A child pulls a toothed rod through a toy, and this gear turns the pull into rotation for the flywheel's gear train. Take the gear's axis as Z, with z = 0 at the rod's middle.

- Rod: module 1, 20°, 3.8 mm thick, pitch line 5.4 mm from the axis. Full pull 50 N, brisk speed 0.5 m/s, both directions. Its backlash is cut in the rod.
- Driven pinion: 12 teeth, module 0.8, profile shift +0.3, at 16.15 mm, z = 1.7 to 4.8. Below it, on the same axis, turns a gear of 9.0 mm tip radius, z = ±1.7.
- Fixed steel pin, 2 mm. The gear rests on a boss at z = −1.9; a lid boss sits at z = 5.0.
- A rotor sleeve, 4.7 mm across, stands 14.9 mm away.
- A foam brake washer, 15 × 5.5 × 3 mm, hangs from the lid at z = 5.3 and should be squeezed to 2 mm on the gear.

Dusty indoor floors, light oil. Yearly need: 50,000.

The rod's pitch line sits 5.4 mm out, which suits 10 teeth of module 1 shifted out by 0.4. The shift also all but removes the undercut that 10 teeth would have. The pinion is 4 mm tall and covers the rod's full 3.8 mm. A full pull stresses the larger row above it most, with about 22 / (2.5 × 0.8 × 0.27) = 41 MPa, so acetal serves, and the gear runs on the steel pin without a bush.

The 16.15 mm centres give the second row 28 teeth of module 0.8, with 0.15 mm of play. It sits above the pinion, passes 0.2 mm over the rod and clears the rotor sleeve by 0.8 mm.

One moulding joins both rows, parted between them, so the 250 N mm of a full pull crosses no joint.

A groove 1.3 mm deep in the top face gives the foam washer its 2 mm of height. The 2.2 mm bore has a lead-in at its foot.

The part in build123d (millimetres):

```python
"""Input gear. The rack's pinion and the large white gear in one.

Drawn 0.2 mm above its place in the toy: the foot, here at z = -1.7, rests on the boss at z = -1.9.
"""

import math
from build123d import *

DRAFT = 1.0
RIB = 1.2
FILLET = 0.5
LEAD_IN = 0.4
PRESSURE_ANGLE = 20
PLAY = 0.2  # twice what a moulded size scatters
SPIN_MODULE = 0.8
INPUT_TEETH = 28
PINION_TEETH = 12
SHIFT, SPIN_THINNING = 0.3, 0.08  # the pinions' profile is shifted out, that of their mates in
RACK_MODULE, RACK_PINION_TEETH, RACK_SHIFT = 1, 10, 0.4  # coarser, as these teeth take the hand's whole pull
GEAR_FOOT, GEAR_TOP, GEAR_HUB_D, GEAR_RIM = -1.7, 4.8, 4.6, 3.2
INPUT_STEP = 2.3
GEAR_PIN_D = 2
PIN_SEAT_D = GEAR_PIN_D + PLAY


def polar(radius, angle):
    return radius * math.cos(math.radians(angle)), radius * math.sin(math.radians(angle))


def lean(height, draft=DRAFT):
    """How far a drafted wall leans over its height."""
    return abs(height) * math.tan(math.radians(draft))


def section(*points, plane=Plane.XZ):
    """A closed outline. Two numbers are a corner, and a third rounds it; four are an arc through the first pair to the second."""
    with BuildSketch(plane) as outline:
        with BuildLine():
            here = points[0]
            for point in (*points[1:], points[0]):
                there = point[2:] if len(point) == 4 else point[:2]
                if len(point) == 4:
                    ThreePointArc(here, point[:2], there)
                elif math.dist(here, there) > 1e-6:
                    Line(here, there)
                here = there
        make_face()
        for x, y, radius in (point for point in points if len(point) == 3):
            fillet(outline.vertices().sort_by_distance((x, y, 0))[0], radius)
    return outline.sketch


def collar(inner, outer, root, tip, radius=0.1):
    """Section of a drafted ring or groove that is widest at its root and rounded at its tip."""
    slope = lean(tip - root)
    return section((inner, root), (outer, root), (outer - slope, tip, radius), (inner + slope, tip, radius))


def gear_outline(module, teeth, thinning, z, phase=0, grow=0, shift=0):
    """Involute teeth at height z, one of them at the phase angle. grow moves the outline outward all round."""
    alpha, pitch_r = math.radians(PRESSURE_ANGLE), module * teeth / 2
    base_r, tip_r, root_r = pitch_r * math.cos(alpha), pitch_r + (1 + shift) * module + grow, pitch_r - (1.25 - shift) * module + grow
    foot_r = root_r + 0.35 * module  # the round root ends here
    low_r = base_r if base_r > foot_r + 0.1 else foot_r
    mid_r = pitch_r + shift * module

    def half(radius):
        roll = math.acos(min(base_r / radius, 1))
        thickness = module * (math.pi / 2 + 2 * shift * math.tan(alpha)) - thinning + 2 * grow / math.cos(alpha)
        return math.degrees(thickness / (2 * pitch_r) + math.tan(alpha) - alpha - math.tan(roll) + roll)

    pitch, points = 360 / teeth, [polar(foot_r, phase - half(low_r))]
    for k in range(teeth):
        mid = phase + k * pitch
        points += [polar(low_r, mid - half(low_r)),
                   (*polar(mid_r, mid - half(mid_r)), *polar(tip_r, mid - half(tip_r))),
                   (*polar(tip_r, mid), *polar(tip_r, mid + half(tip_r))),
                   (*polar(mid_r, mid + half(mid_r)), *polar(low_r, mid + half(low_r))),
                   polar(foot_r, mid + half(low_r)),
                   (*polar(root_r, mid + pitch / 2), *polar(foot_r, mid + pitch - half(low_r)))]
    return section(*points, plane=Plane.XY.offset(z))


def bore(diameter, foot, top):
    """Section of a bore with a lead-in at its foot."""
    return section((0, foot), (diameter / 2 + 0.3, foot), (diameter / 2, foot + LEAD_IN), (diameter / 2, top), (0, top))


def spin_teeth(teeth, z):
    """The outline of a spin-up pinion, or of a wheel that runs with one."""
    return gear_outline(SPIN_MODULE, teeth, SPIN_THINNING, z, shift=SHIFT if teeth <= PINION_TEETH else -SHIFT)


with BuildPart() as gear:
    # these teeth take the greatest force, so they keep their full thickness: their backlash comes off the rack
    extrude(gear_outline(RACK_MODULE, RACK_PINION_TEETH, 0, GEAR_FOOT, shift=RACK_SHIFT), INPUT_STEP - GEAR_FOOT)
    extrude(spin_teeth(INPUT_TEETH, INPUT_STEP), GEAR_TOP - INPUT_STEP)
    revolve(collar(GEAR_HUB_D / 2, SPIN_MODULE * INPUT_TEETH / 2 - GEAR_RIM, GEAR_TOP, INPUT_STEP + RIB, FILLET), Axis.Z, mode=Mode.SUBTRACT)
    revolve(bore(PIN_SEAT_D, GEAR_FOOT, GEAR_TOP), Axis.Z, mode=Mode.SUBTRACT)

result = gear.part
```
